- The hand's body on a robot arm: joins wrist joint, large gripper and the tube to a small gripper. 120 a year.
- Datum: x along the wrist axis, y rearward along the hand, z up.
- Wrist hub, 53 mm across, seats at x 33 on a 0.2 mm diamond-coated friction shim: pilot 13, six M3 of class 12.9 on a 20 circle. Its 40 mm circuit board hangs behind on two M2.5, 33 apart. The joint's drum starts at x 40.
- Gripper spindle on y: two bearings, 42 outside, at y −50 to −43 and −34 to −27, with a spacer between.
- Its 36 mm motor lies behind on the same axis, on a plate at y 54.5 to 60.5; its 22 mm rear part runs into the tube.
- Tube flange at y 107: pilot 30, M4 at ±16.
- Camera boxes at z ±24.
- Cover with a sponge gasket on the face at x −31.6: four M2.5 at y −42 and 102.5, z ±19.5.
- Loads: 6 kg at y −210, 3 kg at y 530; wrist torque 45 N m driven, 66 N m when its brake slips.
- Rain; the inside must be reachable.

Three loaded interfaces, two in line and one at right angles to them, with a motor and electronics between them, ask for a stiff box in one piece. It is milled from 7075, because its threads and bearing seats carry the whole hand.

The side away from the joint is open, so one deep pocket gives room for motor and boards and a way in for service. It leaves 3.5 mm above and below, 5 mm at the tube and 7 mm under the wrist hub. There the six M3 screws share 66 / (6 × 0.010) = 1100 N each when the brake slips. Tightened to 3.9 kN, each holds 3900 × 0.5 = 1950 N by the shim's friction; on a bare seat, at 0.15, it would slip at 585 N.

Both spindle bearings sit in one 42 mm bore, cut from the front in one pass. With 6 kg in the jaws the front bearing takes 59 × 179 / 16 = 660 N. Rounded pocket corners leave a shoulder behind the rear bearing, and a set screw through the open side's face holds the spacer, so the gripper can't be pulled out. Shallow pockets lighten the outside.

CAD program (build123d, mm):

```python
"""Wrist block."""

import math
from types import SimpleNamespace as Sizes
from build123d import *

TURRET_Y = -3
SHOULDER_Z, LINK_1, LINK_2, LINK_2_UP, LINK_3_DOWN = 188, 558, 544, 6.9, 0.5
FLANGE_BOLT = 16
PILOT_D = 30
HEAD_OFF = 20
BLOCK_X, BLOCK_Y, BLOCK_Z, BLOCK_COVER_T, BLOCK_FACE, BLOCK_WALL = 35, (-51, 107), 24, 3, -31.6, 3.5
SPONGE = (1.5, 1)
HUB_FLOOR = 3
OUTPUT_WALL = 7
STAR_ROOM = 2.5
END_WINDING = 3
CARRIER_FLOOR = 6.5
BOARD_R = 16.5
STAR_T = 1.5
FRICTION_T = 0.5
BRAKE_OFF = 4.3
LEAD_IN = 0.4  # chamfer on milled seats and pilots


def joint_sizes(**given):
    j = Sizes(**given)
    j.spline_top = j.cup + j.spline_w
    j.motor_z = j.spline_top + STAR_ROOM
    j.stator_l = j.stack + 2 * END_WINDING
    j.hub_top = j.motor_z + j.stack + 1.5
    j.top = j.motor_z + j.stator_l + CARRIER_FLOOR
    j.star_r = j.spline_pcd / 2 - j.spline_m / 2 - 1.5
    j.brake_r = j.stator / 2 + BRAKE_OFF
    j.flange = j.rotor + 3
    j.star_top = j.spline_top + FRICTION_T + STAR_T
    j.way = -math.degrees(math.asin(j.off / (j.bore / 2)))  # where the cables leave for the tube
    return j


WRIST = joint_sizes(name="Wrist", r=36, bore=66, tail=46, off=21, face_x=36, tube_z=30, ring=50, size=17, ratio=120, cup=20, cup_d=43, spline=60, spline_w=6.5,
                    spline_pcd=54, spline_m=3, boss=27, boss_bore=13, boss_pcd=20, boss_n=6, boss_m=3, stator=46, stack=11, air=33, rotor=25, screw_l=25,
                    torque=(0.3, 0.9), gear_torque=(31, 51, 70), most=45, gear_grams=(75, 30, 42), motor_grams=(82, 26), spring=(0.5, 1.2, 0.8, 210))


def gripper_sizes(**given):
    g = Sizes(**given)
    g.shut = math.degrees(math.asin((g.reach - g.pivot) / g.crank))
    g.mid = (g.shut + g.widest) / 2
    g.stroke = g.lever * math.sin(math.radians(g.widest - g.mid))
    g.nut_y = g.lever * math.sin(math.radians(g.open - g.mid))
    g.neck_seat = g.back + g.neck_t - g.neck_m
    g.window = g.stroke + 0.8 * (g.lever_pin + g.corner)
    g.spindle_end = g.motor_at + g.jaw_motor.long + 10
    g.cap_end = g.spindle_end + 18.5
    g.cross_at = g.motor_at - g.jaw_motor.cross[1]
    g.bush_l = g.bar[0] - g.room - 1
    g.ring_at = g.back + g.thrust[1] + g.jaw_motor.shaft / 2 + 0.05
    return g


LARGE = gripper_sizes(name="Large", at=-84.5, pivot=19.5, crank=84, bow=12.5, open=59, widest=65, outer=(21.5, -4), reach=13, bar=(17, 23), bar_w=13, root_r=10, pin=5, outer_pin=4,
                      front=20.5, back=19.5, corner=4.2, palm=21, room=11, boss=14, tongue=6, lever=12, lever_pin=4, nut=24, nut_l=14, wing=6, screw=8, pitch=1, thrust=(21, 4), ring=(27, 3), tip=(72, 15, 5), ear=12, outer_w=9, seal=1.5,
                      neck=45, neck_t=13, neck_r=18.5, neck_m=3, neck_bore=6.5, spindle=30, race=(42, 7), races=(34.5, 50.5), motor_at=41.5, cap=15, cap_m=3, slip_ring=32,
                      jaw_motor=Sizes(d=26, gear=32, can=22, long=68, shaft=6, out=10, pilot=12, pcd=19, m=2.5, deep=5, cross=(2.5, 5.5), end_float=0.4),
                      roll_motor=Sizes(d=36, gear=38, can=22, long=100, shaft=8, out=22, pilot=20, pcd=28, m=3, deep=6, key=(3, 14)))
SMALL = gripper_sizes(name="Small", at=440.5, pivot=13, crank=72, bow=0, open=68, widest=69, outer=(18.5, -7.5), reach=11, bar=(14, 18), bar_w=12, root_r=7, pin=4, outer_pin=3,
                      front=22.5, back=13.5, corner=4.2, palm=14, room=7, boss=10, tongue=5, lever=8, lever_pin=2.5, nut=15.5, nut_l=10, wing=3.8, screw=5, pitch=0.8, thrust=(15, 4), ring=(17.5, 2), tip=(70, 12, 4), ear=12, outer_w=6.5, seal=1,
                      neck=32, neck_t=4.5, neck_r=13, neck_m=2.5, neck_bore=5, spindle=20, race=(27, 4), races=(19, 37.5), motor_at=33.5, cap=10, cap_m=2, slip_ring=26,
                      jaw_motor=Sizes(d=16, gear=20, can=16, long=40, shaft=4, out=11, pilot=7, pcd=11.5, m=2, deep=4, cross=(2, 8.5), end_float=0.4),
                      roll_motor=Sizes(d=26, gear=40, can=22, long=100, shaft=6, out=17, pilot=13, pcd=20, m=2.5, deep=5, key=(2, 11)))
PITCH = {2: 0.4, 2.5: 0.45, 3: 0.5, 4: 0.7, 5: 0.8, 6: 1}  # ISO metric coarse
CLEAR = {2: 2.4, 2.5: 2.9, 3: 3.4, 4: 4.5, 5: 5.5, 6: 6.6}
X, Y, Z = Vector(1, 0, 0), Vector(0, 1, 0), Vector(0, 0, 1)
CUT = Mode.SUBTRACT
HANG = (Align.CENTER, Align.CENTER, Align.MAX)


def polar(r, angle):
    return r * math.cos(math.radians(angle)), r * math.sin(math.radians(angle))


def facing(way, points):
    return [Plane(point, z_dir=way).location for point in points]


def circle_of(r, angles, z):
    return [Pos(*polar(r, angle), z) for angle in angles]


def evenly(count, first=0):
    return [first + k * 360 / count for k in range(count)]


def on(frames, places):
    return [frame * place for frame in frames for place in places]


def under(places, depth):
    return on(places, [Pos(0, 0, -depth)])


def within(frame, places):
    return on([frame.inverse()], places)


def frame(origin, x, z):
    return Plane(origin, x_dir=x, z_dir=z).location


SIDES = (1, -1)
FOREARM = Pos(0, TURRET_Y + LINK_1, SHOULDER_Z) * Rot(-LINK_2_UP, 0, 0) * frame((0, 0, 0), -Y, -X)  # x along link 2, y up
WRIST.frame = FOREARM * Pos(LINK_2, HEAD_OFF + WRIST.off, -WRIST.face_x) * Rot(0, 180, 0)
HAND = Pos(0, WRIST.frame.position.Y, WRIST.frame.position.Z) * Rot(-LINK_3_DOWN, 0, 0)  # link 3
WRIST.output = HAND * frame((WRIST.face_x - HUB_FLOOR, 0, 0), Y, X)
LARGE.frame = HAND * Pos(0, LARGE.at, 0) * Rot(0, 0, 180)
SMALL.frame = HAND * Pos(0, SMALL.at, 0)
TUBE_SCREWS = [Pos(x, y, 0) for x in (-FLANGE_BOLT, FLANGE_BOLT) for y in (-FLANGE_BOLT, FLANGE_BOLT)]
BOARD_ANGLES = (22.5, 202.5)
COVER_FACE = BLOCK_FACE - SPONGE[1] - BLOCK_COVER_T
BLOCK_ROOM = (LARGE.at + LARGE.races[1] + LARGE.race[1], BLOCK_Y[1] - 5), (BLOCK_WALL - BLOCK_Z, BLOCK_Z - BLOCK_WALL)
BLOCK_SCREWS = facing(-X, [(COVER_FACE, y, z) for y in (-42, 102.5) for z in (-19.5, 19.5)])
MOUNT_Y = LARGE.at + LARGE.cap_end + 1  # front of the large roll motor's plate
MOUNT_SCREWS, MOUNT_WALL = facing(X, [(BLOCK_X - 3, MOUNT_Y + 3, z) for z in (-13, 13)]), BLOCK_X - 3 - WRIST.face_x + HUB_FLOOR + OUTPUT_WALL
SPACER_AT = (LARGE.races[0] + LARGE.race[1] + LARGE.races[1]) / 2
SPACER_SCREW = facing(-X, [(BLOCK_FACE, LARGE.at + SPACER_AT, 0)])
BLOCK_GROMMETS = facing(-Z, [(-20, 74, BLOCK_Z - BLOCK_WALL)]) + facing(Z, [(-13.5, 8, BLOCK_WALL - BLOCK_Z)])
CAMERA_SCREWS = facing(Z, [(s * 28.5, y, BLOCK_Z + 2) for s in SIDES for y in (-20, 30)])
BELLY_SCREWS = facing(-Z, [(x, y, -BLOCK_Z - 3) for x, y in ((-23, -18), (21, -18), (-23, 20), (21, 20))])


def block(x, y, z, mode=Mode.ADD):
    with Locations((sum(x) / 2, sum(y) / 2, sum(z) / 2)):
        Box(abs(x[1] - x[0]), abs(y[1] - y[0]), abs(z[1] - z[0]), mode=mode)


def pad(plane, u, v, amount, r, mode=Mode.ADD):
    """A rectangle with round corners on a plane, extruded along its normal."""
    with BuildSketch(plane) as outline:
        with Locations((sum(u) / 2, sum(v) / 2)):
            RectangleRounded(abs(u[1] - u[0]), abs(v[1] - v[0]), r)
    extrude(outline.sketch, amount=amount, mode=mode)


def prism(plane, points, amount, mode=Mode.ADD, r=0):
    with BuildSketch(plane) as outline:
        with BuildLine():
            Polyline(*points, close=True)
        make_face()
        if r:
            fillet(outline.vertices(), r)
    extrude(outline.sketch, amount=amount, dir=plane.z_dir, mode=mode)


def drilled(places, d, depth):
    with Locations(*places):
        Cylinder(d / 2, depth, align=HANG, mode=CUT)


def tapped(places, m, depth, blind=True):
    drilled(places, m, depth)
    if blind:
        drilled(places, m - PITCH[m], depth + 2 * PITCH[m])


def countersunk(places, m, depth):
    drilled(places, CLEAR[m], depth)
    with Locations(*places):
        Cone(m / 2, 1.12 * m, 0.62 * m, align=HANG, mode=CUT)


def lead_in(places, d):
    """The chamfer at a bore's mouth."""
    with Locations(*places):
        Cone(d / 2 - LEAD_IN, d / 2 + LEAD_IN, 2 * LEAD_IN, align=HANG, mode=CUT)


def output_seat(place, j):
    """What a pitch joint's output is screwed to: pilot, output screws and the board's two posts."""
    drilled([place], j.boss_bore, OUTPUT_WALL + 1)
    tapped(on([place], circle_of(j.boss_pcd / 2, evenly(j.boss_n), 0)), j.boss_m, OUTPUT_WALL + 1, blind=False)
    tapped(on([place], circle_of(BOARD_R, BOARD_ANGLES, 0)), 2.5, OUTPUT_WALL + 1, blind=False)


WRIST.limits, WRIST.speed = {"range": [0, 300], "after": {"shoulder": 90, "elbow": 150, "large roll": 90, "small roll": 90}}, 25
LARGE.jaw_drive, SMALL.jaw_drive = (2.5, 4.5, 300), (0.7, 1.1, 480)  # at peak, 300 N and 100 N on each jaw; the screws then lock themselves

(front, back), inner = BLOCK_Y, WRIST.face_x - HUB_FLOOR - OUTPUT_WALL
race, far = LARGE.race, LARGE.at + LARGE.races[1]
with BuildPart() as body:
    block((BLOCK_FACE, BLOCK_X), BLOCK_Y, (-BLOCK_Z, BLOCK_Z))
    pad(Plane.YZ.offset(inner), *BLOCK_ROOM, -2 * BLOCK_X, 6.5, CUT)
    drilled(facing(X, [(BLOCK_X, 0, 0)]), WRIST.ring + 4, BLOCK_X - WRIST.face_x + HUB_FLOOR)
    output_seat(within(HAND, [WRIST.output])[0], WRIST)
    for z in ((2, 20), (-20, -2)):
        pad(Plane.YZ.offset(BLOCK_X), (50, 86), z, -3, 2.2, CUT)
        pad(Plane.YZ.offset(BLOCK_X), (89, 98), z, -3, 2.2, CUT)
        pad(Plane.YZ.offset(BLOCK_X), (-47, -31), z, -3, 2.2, CUT)
    drilled(facing(-Y, [(0, front, 0)]), race[0], far + race[1] - front)  # two 6806 bearings, H7
    drilled(facing(-Y, [(0, front, 0)]), race[0] - 4, far + race[1] + 6 - front)
    drilled(facing(-Y, [(s * x, front, t * z) for s in SIDES for t in SIDES for x, z in ((26, 10),)]), 5.5, 5)
    for s, edge in zip(SIDES, (BLOCK_X - 2, -BLOCK_FACE - 2)):  # pockets between the ribs of both ends
        pad(Plane.XZ.offset(-front), (s * 24, s * edge), (-5, 5), -3, 1.7, CUT)
        for t in SIDES:
            prism(Plane.XZ.offset(-front), [(s * 9, t * 22.5), (s * edge, t * 22.5), (s * edge, t * 14)], -3, CUT, 1.7)
            pad(Plane.XZ.offset(-back), (s * 22.5, s * edge), (t * 1.5, t * (12 if s > 0 else 22)), 2, 1.7, CUT)
    drilled(facing(Y, [(27.5, back, s * 17.5) for s in SIDES]), 5.5, 3)
    pad(Plane.XY.offset(BLOCK_Z), (-24, 24), (-43, -36), -1, 3.2, CUT)
    drilled(facing(Y, [(0, back, 0)]), PILOT_D, 6)
    lead_in(facing(Y, [(0, back, 0)]), PILOT_D)
    lead_in(facing(-Y, [(0, front, 0)]), race[0])
    tapped(on([Pos(0, back, 0) * Rot(-90, 0, 0)], TUBE_SCREWS), 4, 8, blind=False)
    tapped(under(BLOCK_SCREWS, BLOCK_COVER_T + SPONGE[1]), 2.5, 7)
    tapped(SPACER_SCREW, 4, 12, blind=False)
    countersunk(MOUNT_SCREWS, 3, MOUNT_WALL)
    tapped(under(CAMERA_SCREWS, 2) + under(BELLY_SCREWS, 3), 2.5, 5)
    drilled(BLOCK_GROMMETS, 6.5, 4)

result = body.part
```
